A holding brake needs a moving plate between its friction disc and its electromagnet. Springs push it on the disc; the magnet pulls it off.

- Disc: rubs from 41 to 49 mm diameter. The plate takes half of the brake's 4.9 N m.
- Magnet: inner pole 13 to 31 mm, outer pole 49.6 to 66 mm in diameter; pull about 590 N.
- Six springs, 52 N each, on a 57 mm circle at 45° and every 60° on.
- Three fixed guide pins, 6 mm thick, on the same circle at 75°, 195° and 315°. They stop the plate from turning and let it slide 0.12 mm, or 0.26 mm when worn.
- Three fixed posts at 15°, 135° and 255°, 6.6 mm wide, from radius 25.2 mm outward: no contact. These are their sizes at the magnet; they are cast, and 1.5° of draft widens them toward the disc.
- A round cast well encloses the plate, 64.6 mm in diameter at the magnet and narrowing toward the disc with the same draft, with 1.5 mm fillets beside the posts: no contact.
- A 12 mm shaft passes through. Its 24 mm hub reaches 1.2 mm past the disc's face.
- Up to 5.5 mm of thickness is free; the gap is set afterwards.
- 4,000 a year.

The plate is part of the magnetic circuit, so it must be soft iron or mild steel. S235 is cut by laser; then the guide notches and the hub's recess are milled, and both faces are ground flat, because a gap of 0.12 mm tolerates no warp.

Thickness is 4.8 mm. At the hub's recess 2.8 mm remains: π × 26 × 2.8 = 229 mm² for the flux of 377 mm² of pole, 1.65 times its density. The steel saturates here first.

The 63 mm outline covers all six springs and keeps at least 0.67 mm from the well's wall. Three notches 6.1 mm wide slide on the pins with 0.05 mm a side. Half the torque puts about 29 N on each. The notches are open outward and leave radial room, so the pins guide without jamming.

Cut-outs keep 0.7 mm from the posts at the magnet's side and 0.57 mm at the disc's side, and end at radius 24.5 mm, just where the friction face ends. A recess 26 mm wide and 2 mm deep clears the hub, and a 14 mm hole clears the shaft.

The part in CadQuery (millimetres):

```python
"""Armature."""

import math

import cadquery as cq

POST_W, POST_R, POST_PLAY = 6.6, 2.8, 0.7  # three posts carry the brake
PLATE_D = 63
BRAKE_PCD = 57
BRAKE_ANGLE = 135
SPACER_ANGLE = 75
PLATE_CORNER_R = 1.5  # clears the cast fillets beside the posts
ARMATURE_T = 4.8
ARMATURE_BORE = 14
HUB_ROOM_D = 26
HUB_ROOM_L = 2
NOTCH_W = 6.1
NOTCH_R = 28.2


def posts(play=0.0):
    """The posts that carry the brake, or with play the notches round them."""
    reach = 2 * POST_W
    return (
        cq.Workplane("XY")
        .polarArray((BRAKE_PCD - POST_W + reach) / 2, BRAKE_ANGLE, 360, 3)
        .rect(reach + 2 * play, POST_W + 2 * play)
        .extrude(ARMATURE_T)
        .edges("|Z")
        .fillet(POST_R + play)
    )


def at_rim(edge):
    """Whether an upright edge is a corner between the rim and a post's notch."""
    c = edge.Center()
    return abs(math.hypot(c.x, c.y) - PLATE_D / 2) < 1e-4 and abs(c.y) > 1e-4


# the notches that slide on the guide pins
pin_notches = (
    cq.Workplane("XY")
    .polarArray(NOTCH_R + NOTCH_W / 2, SPACER_ANGLE, 360, 3)
    .slot2D(2 * NOTCH_W, NOTCH_W)
    .extrude(ARMATURE_T)
)

armature = (
    cq.Workplane("XY")
    .circle(PLATE_D / 2)
    .extrude(ARMATURE_T)
    .cut(posts(POST_PLAY))
    .edges("|Z")
    .filter(at_rim)
    .fillet(PLATE_CORNER_R)
    .cut(pin_notches)
    .faces("<Z")
    .workplane(origin=(0, 0, 0))
    .cboreHole(ARMATURE_BORE, HUB_ROOM_D, HUB_ROOM_L)
)

result = armature
```
